This cap closes the end of a 45 x 45 aluminium body away from the motor. Measure from the screw axis (y up, 28.5 above the underside) and from the body's end face, outward positive.

It locates on two 3 mm pins at (±15.5, −24.5), standing out 4, and is held by M4 screws at (±18.5, −17) and (±18.5, 11). It carries the screw's 13 x 5 support bearing, from −2.2 to 2.8, which must be free to move outward as the body and screw change length. A rubber-like buffer, 16.8 across, has its back at −3 and takes 0.5 J when the slide runs into it.

A 25 x 0.1 steel strip lies at y 16 over a 16.4 slot in the body. The cap must clamp its end through a 25 x 6 x 1 plate centred at −3.4, with two M3 set screws at ±7.5. A G1/8 port sits at (0, −16), closed by a plug whose head, 10.6 across and 1.2 high, lies flush. Indoors, dusty. 4,000 a year.

At 4,000 a year a die casting in A380 gives plate, boss, tab and pockets in one shot, and one milling set-up finishes the seats.

The plate is 7 thick. A boss 20.6 across reaches 6 into the body and holds the buffer's recess, 3 deep, with the bearing seat behind it. The seat is bored to 13.01 and runs to 4.2, so the bearing has 1.4 to float, and 2.8 of wall closes the end.

A tab reaches 6.5 over the strip and carries the two set screws. Their force would bend the body's thin lips, so an anvil 15.8 wide fills the slot under the strip and takes it. Its top lies level with the strip's lands, to within 0.04 over its draft.

Of the joint face only a U is milled; the middle stands back 0.3 as cast, so the cap cannot rock on it. The M4 heads sit in open notches 4.2 deep, which need no side cores. Paint covers the outside.

The model, in build123d:

```python
"""Far cap."""

from functools import cache
from math import radians, tan
from build123d import *

WIDTH, AXIS_Z = 45, 28.5
FAR_T = 7
STOCK, LEAD_IN = 0.5, 0.4  # machining stock on castings; chamfer at bores and spigots
REAM_ROOM, PIN_LEAD = 0.5, 0.3  # drilled depth under a reamer; chamfer at pin holes
DRAFT, CORE_DRAFT, SLIM_DRAFT = 1.5, 3, 0.6
CLEAR = {2: 2.4, 2.5: 2.9, 3: 3.4, 4: 4.5}
LAND_Z = 44.5
SLOT_HALF = 8.2
CAP_SCREW_Y = 18.5
CAP_SCREW_Z = (11.5, 39.5)
CAP_SCREWS = [(s * CAP_SCREW_Y, z - AXIS_Z) for z in CAP_SCREW_Z for s in (-1, 1)]
CAP_PIN_Y, CAP_PIN_Z = 15.5, 4
CAP_PINS = [(s * CAP_PIN_Y, CAP_PIN_Z - AXIS_Z) for s in (-1, 1)]
FLOATING = (6, 8.2, 13, 5)
BUFFER_D = 17
BUFFER_SEAT = 3
CAP_HALF, CAP_BOTTOM, CAP_TOP, FAR_TAPER = 22.3, 0.3 - AXIS_Z, 49 - AXIS_Z, 7
TAB_HALF, TAB_L, TAB_UNDER, TAB_TOP, TAB_ARC = 14.5, 6.5, 46 - AXIS_Z, 50 - AXIS_Z, (34, 5.3)
STRIP_SCREW_Y, STRIP_SCREW_IN = 7.5, 3.4
ANVIL_HALF, ANVIL_L, ANVIL_UNDER, ANVIL_CORE = SLOT_HALF - 0.3, 6, 6, (-5, 5, 11.8, 14.5)
NOTCH_W = 8
FAR_NOTCH = 4.2
PORT_Y = 12.5 - AXIS_Z
PORT_D = 9.728
PORT_DRILL = 8.8
PLUG_HEAD = (10.6, 1.2)
BOSS_D = 20.6
FAR_BOSS = 6
FAR_BORE_END, CAP_WALL = 4.2, 2.8  # the support bearing floats short of the bore's end
JOINT_HALF, JOINT_Y, JOINT_RELIEF = 15.3, -21.2, 0.3  # the milled joint face is a U; the middle stands back, as cast
PIN_D = 3
PIN_L = 10
PIN_IN = 6
PIN_SLIP = PIN_D + 0.02
PIN_SOCKET = PIN_L - PIN_IN + 0.3
UP, DOWN = (Align.CENTER, Align.CENTER, Align.MIN), (Align.CENTER, Align.CENTER, Align.MAX)
CUT = Mode.SUBTRACT


def slope(degrees):
    return tan(radians(degrees))


def outline(points, plane=Plane.XY):
    """A polygon; a third number rounds that corner."""
    with BuildSketch(plane) as sketch:
        Polygon(*[p[:2] for p in points], align=None)
        for radius in sorted({p[2] for p in points if len(p) > 2}):
            corners = [Vector(p[:2]) for p in points if p[2:] == (radius,)]
            fillet([v for v in sketch.vertices() if any((Vector(v) - c).length < 1e-6 for c in corners)], radius)
    return sketch.sketch


def half_section(*points):
    """An outline of (radius, z) to be revolved."""
    return outline(points, Plane.XZ)


def pad(x0, x1, y0, y1, radius=0, plane=Plane.XY):
    with BuildSketch(plane) as sketch:
        with Locations(((x0 + x1) / 2, (y0 + y1) / 2)):
            if radius:
                RectangleRounded(abs(x1 - x0), abs(y1 - y0), radius)
            else:
                Rectangle(abs(x1 - x0), abs(y1 - y0))
    return sketch.sketch


def level(z):
    return Plane.XY.offset(z)


def facing(origin, normal):
    return Plane(origin, z_dir=normal).location


def drill(d, depth):
    """A hole downward from each current location."""
    Cylinder(d / 2, depth, align=DOWN, mode=CUT)


def pin_hole(d, depth):
    """A blind reamed hole with its lead-in, downward from each current location."""
    drill(d, depth)
    drill(round(d - 0.2, 1), depth + REAM_ROOM)
    Cone(d / 2, d / 2 + PIN_LEAD, PIN_LEAD, align=DOWN, mode=CUT)


def core(d, depth, draft=CORE_DRAFT):
    """A cored hole downward from each current location."""
    Cone(d / 2 - depth * slope(draft), d / 2, depth, align=DOWN, mode=CUT)


def boss(d, height, draft=DRAFT):
    """A drafted boss upward from each current location."""
    Cone(d / 2, d / 2 - height * slope(draft), height, align=UP)


def cap_notches(thick, depth):
    """The open counterbores of the four screws."""
    with BuildPart() as notches:
        with BuildSketch(level(thick - depth)):
            with Locations(*[(x * (1 + 4 / CAP_SCREW_Y), y) for x, y in CAP_SCREWS]):
                SlotCenterToCenter(8, NOTCH_W - 0.4)
        extrude(amount=depth + 1, taper=-CORE_DRAFT)
    return notches.part


def cored(sketch, depth):
    """A drafted pocket with a rounded floor."""
    with BuildPart() as pocket:
        extrude(sketch, depth, taper=CORE_DRAFT)
        fillet(pocket.faces().sort_by(Axis.Z)[-1].edges(), 0.8)
    return pocket.part


def cap_plate(thick, side_taper, notch, pockets):
    """The plate with its joint face, strip tab and anvil, screw notches and cored pockets."""
    side, rise = thick * slope(side_taper), thick * slope(DRAFT)
    (arc_r, arc_z), back = TAB_ARC, level(JOINT_RELIEF)
    with BuildPart() as plinth:
        extrude(pad(-TAB_HALF, TAB_HALF, TAB_UNDER, TAB_TOP, 0.5, back), arc_z + 1, taper=DRAFT)
        with Locations((0, 0, arc_z - arc_r)):
            Cylinder(arc_r, 4 * TAB_TOP, rotation=(90, 0, 0), mode=Mode.INTERSECT)
    with BuildPart() as joint:
        extrude(pad(-CAP_HALF, CAP_HALF, CAP_BOTTOM, CAP_TOP, 1, back), -JOINT_RELIEF - STOCK, taper=CORE_DRAFT)
        extrude(pad(-JOINT_HALF, JOINT_HALF, JOINT_Y, 2 * CAP_TOP, 1, back), -JOINT_RELIEF - STOCK, mode=CUT)
    notches = cap_notches(thick, notch)
    hollows = [cored(pad(s * x0, s * x1, y0, y1, 1.8, level(-STOCK)), thick - CAP_WALL) for x0, x1, y0, y1 in pockets for s in (-1, 1) if s > 0 or x0 > 0]
    with BuildPart() as plate:
        loft([pad(-CAP_HALF, CAP_HALF, CAP_BOTTOM, CAP_TOP, 1, back),
              pad(side - CAP_HALF, CAP_HALF - side, CAP_BOTTOM + rise, CAP_TOP - rise, 1, level(thick))], ruled=True)
        add([plinth.part, joint.part])
        extrude(pad(-TAB_HALF, TAB_HALF, TAB_UNDER, TAB_TOP, 0.5, back), -TAB_L - JOINT_RELIEF, taper=DRAFT)
        add([notches, *hollows], mode=CUT)
        # The anvil fills the profile's slot under the tab, and takes the set screws' force off the lips
        extrude(pad(-ANVIL_HALF, ANVIL_HALF, ANVIL_UNDER, LAND_Z - AXIS_Z + 0.03, 0.3, back), -ANVIL_L - JOINT_RELIEF, taper=SLIM_DRAFT)
        extrude(pad(*ANVIL_CORE, 1.2, level(-ANVIL_L)), ANVIL_L + thick / 2 - 1, taper=DRAFT, mode=CUT)
    return plate.part


def joint_cuts():
    """Mills a cap's joint face, and reams it for the profile's two pins"""
    with BuildSketch() as face:
        Rectangle(2 * WIDTH, 2 * WIDTH)
        add(pad(0.2 - JOINT_HALF, JOINT_HALF - 0.2, JOINT_Y + 0.5, WIDTH), mode=CUT)
    extrude(face.sketch, -2 * STOCK, mode=CUT)
    with Locations(*[facing((x, y, 0), (0, 0, -1)) for x, y in CAP_PINS]):
        pin_hole(PIN_SLIP, PIN_SOCKET)


def strip_screw_places():
    return [facing((s * STRIP_SCREW_Y, TAB_TOP, -STRIP_SCREW_IN), (0, 1, 0)) for s in (-1, 1)]


@cache
def far_cap_casting():
    plate = cap_plate(FAR_T, FAR_TAPER, FAR_NOTCH, [(11.5, 19.5, -10.5, 5)])  # pockets
    seat, bore = BUFFER_SEAT - FAR_BOSS, FLOATING[2] / 2 - 0.35
    with BuildPart() as cap:
        add(plate)
        with Locations(Location((0, 0, JOINT_RELIEF), (180, 0, 0))):
            boss(BOSS_D, FAR_BOSS + JOINT_RELIEF)
        revolve(half_section((0, -FAR_BOSS), (BUFFER_D / 2 + 0.08, -FAR_BOSS), (BUFFER_D / 2 - 0.08, seat), (bore, seat),
                             (bore - 0.35, FAR_BORE_END - 0.4), (0, FAR_BORE_END - 0.4)), Axis.Z, mode=CUT)
        with Locations((0, PORT_Y, FAR_T)):
            core(PLUG_HEAD[0] + 0.4, PLUG_HEAD[1])
            core(PORT_DRILL - 0.8, FAR_T - 1.5)
    return cap.part


casting, r, seat = far_cap_casting(), FLOATING[2] / 2 + 0.005, BUFFER_SEAT - FAR_BOSS
with BuildPart() as cap:
    add(casting)
    joint_cuts()
    revolve(half_section((0, seat), (r + LEAD_IN, seat), (r, seat + LEAD_IN), (r, FAR_BORE_END), (0, FAR_BORE_END)), Axis.Z, mode=CUT)
    with Locations((0, 0, FAR_T)):
        with Locations(*CAP_SCREWS):
            drill(CLEAR[4], FAR_T)
        with Locations((0, PORT_Y)):
            drill(PORT_D, FAR_T)
    with Locations(*strip_screw_places()):
        drill(3, TAB_TOP - TAB_UNDER)

result = cap.part
```
